This coupling joins a gearbox's output shaft to the cardan joint below it and turns a robot's tool with up to 16 N m, reversing at every pick. The shaft is 16 mm across and 28 mm long below its shoulder, with a 5 mm wide, 22 mm long key standing 2 mm proud. The cardan's centre lies 55 mm below that shoulder. Its cross is 21.9 mm wide, on 8 mm pins 37 mm long, which run in bushes 10 mm outside with 15 × 1 mm flanges; it tilts 45 degrees, and each journal then carries 750 N. The coupling hangs in an 80 mm bore, and tools reach it only through an 11 mm side hole, 8 mm below the shoulder and 12.5 mm off the axis. Build rate is 150 a year; the hall is damp.

Fork and collar are one piece, so no joint between them can work loose under reversing torque. It is turned from 37 mm stainless 303, which cuts freely and needs no coating.

The key carries the torque: 16 N m at 8 mm radius is 2,000 N, on 17 × 2 mm of flank, or 59 MPa. The keyway is broached. A clamp is still needed to take out the key's play and hold the shaft's weight.

Only the top 16 mm is made to squeeze. A 1.6 mm cross slit frees one side of it from the fork, and a saw cut opens it lengthwise. One M6 screw closes it, placed in line with the side hole, with its head in a milled notch.

The ears stand 24 mm apart, which takes the cross and both bush flanges with 0.1 mm to spare. Their ends are round and chamfered to pass the facing fork, and the throat lies 18 mm from the centre with 4 mm fillets.

The part in CadQuery (millimetres):

```python
"""Shaft clamp. The upper fork, in one piece with a keyed, slit collar that is pushed up to the gearbox shaft's shoulder.

Drawn upside down: the cardan's centre is the origin, this fork's pins lie along x, and the shoulder is at z = -55.
"""

import cadquery as cq

CLEAR = {3: 3.4, 4: 4.5, 5: 5.5, 6: 6.6, 8: 9, 10: 11}
LEAD = 0.5  # lead-in chamfer
WRIST_SHAFT = 16
KEY_W = 5
KEYWAY = 2.3
YOKE_W, YOKE_GAP, YOKE_T, YOKE_THROAT, YOKE_FILLET, EAR_CHAMFER = 37, 24, 16, 18, 4, 2
BUSH_D = 10
COUPLING_L, COLLAR_L, SLIT = 55, 16, 1.6
SAW_D, SAW_AT = 63, (24, -66)  # the long slit ends in the arc of its saw
PINCH_Y, PINCH_SEAT, PINCH_NOTCH = 12.5, 7, 11.1
PINCH_Z = COLLAR_L / 2 - COUPLING_L


def turned(corners):
    """Revolves a half section of (radius, z) about Z."""
    return cq.Workplane("XZ").polyline(corners).close().revolve(360, (0, 0), (0, 1))


def ear_section(over=0):
    """The outside of the ears, and the chamfer that lets their tips pass the facing fork."""
    r, top = YOKE_W / 2, YOKE_T / 2
    return [(r, top - EAR_CHAMFER), (r - EAR_CHAMFER - over, top + over)]


def fork(blank):
    """Cuts two round-ended ears with their bush seats from a blank."""
    between = (
        cq.Workplane("XY", origin=(0, 0, -YOKE_THROAT))
        .box(YOKE_GAP, 2 * YOKE_W, YOKE_W, centered=(True, True, False))
        .edges("|Y and <Z")
        .fillet(YOKE_FILLET)
    )
    r, f = YOKE_T / 2, YOKE_FILLET
    beside = (
        cq.Workplane("YZ")
        .moveTo(-YOKE_W, -YOKE_THROAT)
        .lineTo(-r - f, -YOKE_THROAT)
        .tangentArcPoint((-r, f - YOKE_THROAT), relative=False)
        .lineTo(-r, 0)
        .threePointArc((0, r), (r, 0))
        .lineTo(r, f - YOKE_THROAT)
        .tangentArcPoint((r + f, -YOKE_THROAT), relative=False)
        .lineTo(YOKE_W, -YOKE_THROAT)
        .lineTo(YOKE_W, YOKE_W - YOKE_THROAT)
        .lineTo(-YOKE_W, YOKE_W - YOKE_THROAT)
        .close()
        .extrude(YOKE_W, both=True)
    )
    bush_seats = cq.Workplane("YZ").circle(BUSH_D / 2).extrude(YOKE_W, both=True)
    return blank.cut(between).cut(beside).cut(bush_seats)


def fork_blank(section):
    ears = ear_section(1)
    return turned([(0, section[0][1]), *section, *ears, (0, ears[-1][1])])


def coupling_section():
    return [(YOKE_W / 2 - LEAD, -COUPLING_L), (YOKE_W / 2, LEAD - COUPLING_L)]


shaft_bore = turned([
    (0, -COUPLING_L),
    (WRIST_SHAFT / 2 + LEAD, -COUPLING_L),
    (WRIST_SHAFT / 2, LEAD - COUPLING_L),
    (WRIST_SHAFT / 2, 0),
    (0, 0),
])
key_depth = WRIST_SHAFT / 2 + KEYWAY
keyway = cq.Workplane("XY", origin=(0, -key_depth / 2, -COUPLING_L)).box(
    KEY_W, key_depth, COUPLING_L, centered=(True, True, False)
)
cross_slit = cq.Workplane("XY", origin=(0, 0, COLLAR_L - COUPLING_L)).box(
    2 * YOKE_W, YOKE_W, SLIT, centered=(True, False, False)
)
long_slit = cq.Workplane("YZ").center(*SAW_AT).circle(SAW_D / 2).extrude(SLIT / 2, both=True)

pinch = cq.Workplane("YZ", origin=(PINCH_SEAT, PINCH_Y, PINCH_Z))
pinch_notch = pinch.center(YOKE_W / 2, 0).slot2D(YOKE_W + PINCH_NOTCH, PINCH_NOTCH).extrude(YOKE_W)
pinch_clearance = (
    cq.Workplane("YZ", origin=(PINCH_SEAT, PINCH_Y, PINCH_Z)).circle(CLEAR[6] / 2).extrude(-PINCH_SEAT)
)
pinch_thread = cq.Workplane("YZ", origin=(PINCH_SEAT, PINCH_Y, PINCH_Z)).circle(6 / 2).extrude(-YOKE_W)

result = (
    fork(fork_blank(coupling_section()))
    .cut(shaft_bore)
    .cut(keyway)
    .cut(cross_slit)
    .cut(long_slit)
    .cut(pinch_notch)
    .cut(pinch_clearance)
    .cut(pinch_thread)
)
```
